In a stirred grease reservoir a baffle must stand still so that the grease does not turn as one mass. This is its upright spine. Heights are from the top of the rotating hub below.
- Hub: bore 10.1, 20 deep, turning at 24 rpm round the foot.
- Roof socket: funnel 16 wide at 139 up, narrowing by 144 to a bore of 10.6 that tapers to 10.4 at the roof, 157 up. The roof is lowered on blind.
- Welded to it: a sleeve with a 10.1 bore that stands on the hub, a flat vane above the sleeve, and a 6 mm round prong pointing sideways, 112 up.
- Torque between vane and prong: 10 N m, the motor's rating.
- Yearly need: 4,000.

Bright 10 mm bar already has the right diameter for both bearings, so only the ends and one hole need work. The torque gives 16 × 10,000 / (π × 10³) = 51 MPa of shear in the full section, well below the yield of S235, which also welds well.

At 175 mm long, the rod reaches 19 into the hub and ends 1 mm below the roof, so it can neither bottom nor jam; the sleeve carries the weight. The top has a 4 mm chamfer that leaves a 2 mm tip. Going into a 16 mm funnel, it can be some 7 mm off centre and still find its way. The foot has a 1 mm chamfer to enter the hub.

A 6.1 mm blind hole, 131 above the foot, locates the prong for welding. It goes less than halfway through, so most of the section stays.

The model, in FreeCAD:

```python
"""Baffle rod, upright, with its foot at z = 0, which is 19 below the hub's top.

SLEEVE_Z (the hub's top) and PRONG_Z are heights in the whole pump.
"""

import FreeCAD as App
import Part
from FreeCAD import Vector

JOURNAL_L = 20
ROD_D = 10  # stock bar
SLEEVE_Z = 165
ROD_L = 175
ROD_CHAMFER = 1
ROD_POINT = 4
ROD_Z = SLEEVE_Z - JOURNAL_L + 1
PRONG_D = 6
PRONG_Z = 277
PRONG_FROM = 2


def drilled(d, depth):
    """A blind hole, upward from where the drill's point begins."""
    point = Part.makeCone(0, d / 2, 0.3 * d, Vector(0, 0, -0.3 * d))
    return point.fuse(Part.makeCylinder(d / 2, depth))


PRONG_HOLE_D, PRONG_HOLE_X = PRONG_D + 0.1, PRONG_FROM + 1.2

rod = Part.makeCylinder(ROD_D / 2, ROD_L)
for end, size in ((0, ROD_CHAMFER), (ROD_L, ROD_POINT)):
    rod = rod.makeChamfer(size, [e for e in rod.Edges if abs(e.CenterOfMass.z - end) < 0.01])

# locates the prong for welding
hole = drilled(PRONG_HOLE_D, ROD_D)
hole.Placement = App.Placement(
    Vector(PRONG_HOLE_X, 0, PRONG_Z - ROD_Z), App.Rotation(Vector(0, 1, 0), 90)
)
rod = rod.cut(hole)

result = rod
Part.show(result)
```
